A stack of ball bearings on a 35 mm shaft has to be clamped from the shaft's end by one M10 hexagon screw. Your piece passes the screw's force, 15 kN, to the last bearing's inner ring.

From that ring's outer face as datum: the shaft ends about 1 mm inside, so it gives no support. The inner ring is 35 mm in the bore, with a 0.6 mm chamfer, and 41.4 mm outside. The outer ring turns and must not be touched. Lugs of a retaining ring turn with it and reach in to 44.4 mm diameter. A cover closes the space 13 mm outward, and the screw's head needs 6.4 mm of that. The space is sealed but may see damp. Number: 400 a year.

This is a thick washer that bridges the shaft's end, so bending sets its thickness. The screw's head presses at about 13 mm mean diameter and the bearing ring answers at about 38. Across a diameter that makes 15,000 x 12.5 / π = 60 N·m. With 6 mm of thickness the section gives about 325 MPa. At 4 mm it would be over 700.

Stainless 420, bought quenched and tempered with a yield of 600 MPa, carries this and stands damp. It is turned and parted off from bar.

Six millimetres plus the screw's head make 12.4 of the 13 mm available, so it cannot grow much.

The outside is 41 mm, which covers the inner ring's face but stays off the outer ring and passes 1.7 mm inside the lugs. The bore is 10.5 mm for the M10 screw. All edges have a 0.3 mm chamfer.

The model, in CadQuery:

```python
"""End washer."""

import cadquery as cq

ELBOW_RING_D = 41
END_WASHER_T, END_WASHER_BORE = 6, 10.5

outer = ELBOW_RING_D
bore = END_WASHER_BORE
length = END_WASHER_T
edge = 0.3

result = (
    cq.Workplane("XY")
    .circle(outer / 2)
    .circle(bore / 2)
    .extrude(length)
    .faces("<Z or >Z")
    .edges()
    .chamfer(edge)
)
```
